- Backbone of a UV lamp tower: holds the top plate above the lamp plate, 1005 mm apart face to face.
- Both plates have four 9 mm holes for M8 screws, 62 mm from the tower's axis, at 22.5° from straight ahead and every 90° on.
- Eight lamps stand round it, 128 mm from the axis, one straight ahead, in sleeves of 28 mm. A mirror trough behind each needs a flat seat 24 mm wide, 68 mm from the axis and square to its lamp.
- Four sensor cables run down the middle, with their plug, through a 70 mm hole in the lamp plate.
- Someone may push the top sideways with 150 N.
- Strong UV-C outside, all day.

Eight mirrors want eight flat seats, so the section is an octagon, 136 mm across its flats, with one flat facing each lamp. A hollow extrusion gives all eight in one piece, leaves the middle open for the cables and keeps the UV off them. Aluminium doesn't age in that light.

Strength doesn't set the wall. 150 N at the top is 150 N m at the foot, which stresses a 2.5 mm wall to about 4 MPa. Stiffness is ample too, at some 0.3 mm of sag.

The plates are held by screws into the column's ends. Four ports are drawn into the section at every second corner, where the octagon has room for them. They are 6.8 mm, the tapping size for M8, and are threaded 22 mm deep at both ends. The foot's moment pulls on a screw with about 150/(2 × 0.062) = 1200 N.

After sawing to length, only tapping is left.

The model, in CadQuery:

```python
"""Column."""

from math import cos, radians
import cadquery as cq

LAMPS = 8
COLUMN_LONG, COLUMN_FLATS, COLUMN_WALL, COLUMN_PORT_R, COLUMN_PORT_D, COLUMN_THREAD = 1005, 136, 2.5, 62, 6.8, 22
BETWEEN = 180 / LAMPS

bore = (
    cq.Workplane("XY")
    .polygon(LAMPS, (COLUMN_FLATS - 2 * COLUMN_WALL) / cos(radians(BETWEEN)))
    .extrude(COLUMN_LONG)
    .cut(
        cq.Workplane("XY")
        .polarArray(COLUMN_PORT_R + 10, 0, 360, 4)
        .slot2D(20 + 14, 14)
        .extrude(COLUMN_LONG)
    )
)

ports = (
    cq.Workplane("XY")
    .polarArray(COLUMN_PORT_R, 0, 360, 4)
    .circle(COLUMN_PORT_D / 2)
    .extrude(COLUMN_LONG)
)

column = (
    cq.Workplane("XY")
    .polygon(LAMPS, COLUMN_FLATS / cos(radians(BETWEEN)))
    .extrude(COLUMN_LONG)
    .edges("|Z")
    .fillet(4)
    .cut(bore)
    .cut(ports)
)

for z in (0, COLUMN_LONG):
    column = column.cut(
        cq.Workplane("XY", origin=(0, 0, z))
        .polarArray(COLUMN_PORT_R, 0, 360, 4)
        .circle(4)
        .extrude(COLUMN_THREAD, both=True)
    )

result = column.rotate((0, 0, 0), (0, 0, 1), BETWEEN)
```
